- The output shaft of a strain wave gearmotor; z = 0 is the mounting face, plus towards the tip.
- Driven side: 10 h6, tip at z = 24, 9.5 across a flat 14 mm long.
- Front bearing 12 x 28 x 8, z = -1.5 to -9.5. An M12 x 1 nut, 5 mm high, presses on its front; a 0.5 mm shim, 12 x 18, lies behind it and sets the preload.
- Rear bearing 17 x 30 x 7, z = -17 to -24, put on from the front and stopped at its rear. Its inner ring is 21.2 mm across at the face.
- Gear cup: seats at z = -25.5 with a 7 mm bore, 2 mm thick, and a 2 mm ring behind it. Six M2.5 screws reach 4 mm into the shaft on a 12.5 mm circle; two 2 mm dowels lie on the same circle.
- Loads: 7.8 N m peak, 245 N sideways at z = 14, 196 N thrust.

Both bearings need ground seats and the flat must resist wear, so I choose stainless 420. It is turned, threaded and milled soft; the tip is induction hardened, and all seats are ground in one set-up.

The diameters step up from the tip: 10, 12, 16 and 17. The 16 mm neck lets the rear bearing slide over it to its seat, and its front shoulder backs the shim. Behind the seat a 19.5 mm rim stops the bearing and stays within its 21.2 mm inner ring. Small reliefs at both ground shoulders let the wheel run out. Each has a 0.4 mm radius, goes 0.2 mm below the seat and 0.2 mm behind the shoulder, and opens 0.55 mm along both. A 0.6 mm radius that only touches the shoulder's plane would leave a ridge 0.15 mm wide at full diameter in the corner, where an unground rest can hold the shim off its seat. A groove in the seat alone would not do either: the 0.5 mm shim could drop into it and ride on the radius at its foot. The rim keeps a flat from 18.1 to 19.2 mm across for the rear bearing.

The weakest place in bending is the 10.5 mm thread relief. There 245 N × 16.8 mm over 114 mm³ gives 36 MPa. Peak torque gives about 40 MPa of shear in the 10 mm end, before the flat is counted.

The cup's pilot is 3.5 mm long, so it passes through the cup and 1.5 mm into the ring behind. Screw threads are 4.8 mm deep for the 4 mm of screw.

The part in FreeCAD (millimetres):

```python
"""Output shaft."""

import math
import FreeCAD as App
import Part
from FreeCAD import Vector

EDGE = 0.3  # lead-in and edge chamfer
SEAM = 0.15  # edge break at the front of the rim
FIT = 0.02  # clearance of a spigot, off the shaft
PITCH = {2: 0.4, 2.5: 0.45, 4: 0.7, 5: 0.5, 12: 1}  # ISO 261; M5 and M12 are fine threads
TAP_ROOM = 2  # pitches of drilled hole under a blind thread
OUTPUT_BEARING = (12, 28, 8, 17.1)  # 6001
BOSS_BEARING = (17, 30, 7, 21.2)  # 6903
SHAFT_SHIM = (12, 18, 0.5)
FRONT_WALL = 1.5
SPACER_L = 7.5
BEARING_1_AT = -FRONT_WALL
SPACER_AT = BEARING_1_AT - OUTPUT_BEARING[2]
BEARING_2_AT = SPACER_AT - SPACER_L
SHOULDER_AT = BEARING_2_AT - BOSS_BEARING[2]
SHAFT_D, TIP_AT = 10, 24  # 10 h6
FLAT_DEPTH, FLAT_L = 0.5, 14  # drive flat
JOURNAL_END_AT, RELIEF_R, RELIEF_DEPTH = 4, 0.4, 0.2
NUT_THREAD, NUT_THREAD_L, THREAD_RELIEF_D, THREAD_RELIEF_L = OUTPUT_BEARING[0], 5.3, 10.5, 1.5
NECK_D, BOSS_D, RIM_D, RIM_T = 16, BOSS_BEARING[0], 19.5, 1.5
CUP_PILOT_D, CUP_PILOT_L = 7, 3.5
CUP_PCD = 12.5
CUP_SCREW = 2.5
CUP_SCREWS = 6
CUP_THREAD_L = 4.8
NECK_AT = SPACER_AT - SHAFT_SHIM[2]
CUP_AT = SHOULDER_AT - RIM_T
DOWEL_D = 2
DOWEL_ANGLE = 90
DOWEL_SEAT_L = 4.8


def closed_outline(outside, inside=None):
    """Corners (radius, z) round the half section of a turned piece. Both lists hold (diameter, z) from front to rear; a third number chamfers that corner."""
    inside = inside or [(0, outside[0][1]), (0, outside[-1][1])]
    corners = [(Vector(c[0] / 2, 0, c[1]), c[2] if len(c) > 2 else 0) for c in outside + inside[::-1]]
    points = []
    for k, (corner, size) in enumerate(corners):
        beside = (corners[k - 1][0], corners[(k + 1) % len(corners)][0])
        points += [corner + (other - corner).normalize() * size for other in beside] if size else [corner]
    return points


def half_section(outside, inside=None):
    points = closed_outline(outside, inside)
    return Part.Face(Part.makePolygon(points + points[:1]))


def band(bore, outside, front, rear):
    """Half section of a plain ring or a groove."""
    return half_section([(outside, front), (outside, rear)], [(bore, front), (bore, rear)])


def turned(section):
    return section.revolve(Vector(0, 0, 0), Vector(0, 0, 1), 360)


def polar_points(pcd, count, start, z):
    angles = [math.radians(start + k * 360 / count) for k in range(count)]
    return [Vector(pcd / 2 * math.cos(a), pcd / 2 * math.sin(a), z) for a in angles]


def tapped(d, depth, at):
    """Blind tapped hole, upward from the point."""
    thread = Part.makeCylinder(d / 2, depth, at)
    drilled = Part.makeCylinder((d - PITCH[d]) / 2, depth + TAP_ROOM * PITCH[d], at)
    return thread.fuse(drilled)


def dowel_holes(pcd, d, depth, z):
    """The two dowels' holes, upward from the face at that z."""
    return [Part.makeCylinder(d / 2, depth, at) for at in polar_points(pcd, 2, DOWEL_ANGLE, z)]


OUTPUT_OUT = [(SHAFT_D, TIP_AT, 0.5), (SHAFT_D, JOURNAL_END_AT), (NUT_THREAD, JOURNAL_END_AT, 0.7), (OUTPUT_BEARING[0], NECK_AT), (NECK_D, NECK_AT, EDGE),
              (NECK_D, BEARING_2_AT + 0.5), (BOSS_D, BEARING_2_AT + 0.5, EDGE), (BOSS_D, SHOULDER_AT), (RIM_D, SHOULDER_AT, SEAM), (RIM_D, CUP_AT, EDGE),
              (CUP_PILOT_D - FIT, CUP_AT), (CUP_PILOT_D - FIT, CUP_AT - CUP_PILOT_L, EDGE)]
THREAD_END_AT = JOURNAL_END_AT - NUT_THREAD_L
THREAD_RELIEF = (THREAD_RELIEF_D, NUT_THREAD, THREAD_END_AT, THREAD_END_AT - THREAD_RELIEF_L)
GROUND_SHOULDERS = [(OUTPUT_BEARING[0], NECK_AT), (BOSS_D, SHOULDER_AT)]

shaft = turned(half_section(OUTPUT_OUT))
shaft = shaft.cut(turned(band(*THREAD_RELIEF)))
# reliefs for the grinding wheel; they cut into seat and shoulder alike, so that no ridge stays in the corner
for d, z in GROUND_SHOULDERS:
    offset = RELIEF_R - RELIEF_DEPTH
    shaft = shaft.cut(Part.makeTorus(d / 2 + offset, RELIEF_R, Vector(0, 0, z + offset)))
shaft = shaft.cut(Part.makeBox(SHAFT_D, SHAFT_D, 2 * FLAT_L, Vector(-SHAFT_D / 2, SHAFT_D / 2 - FLAT_DEPTH, TIP_AT - FLAT_L)))
holes = [tapped(CUP_SCREW, CUP_THREAD_L, at) for at in polar_points(CUP_PCD, CUP_SCREWS, 0, CUP_AT)]
holes += dowel_holes(CUP_PCD, DOWEL_D, DOWEL_SEAT_L, CUP_AT)
for hole in holes:
    shaft = shaft.cut(hole)

result = shaft.removeSplitter()
Part.show(result)
```
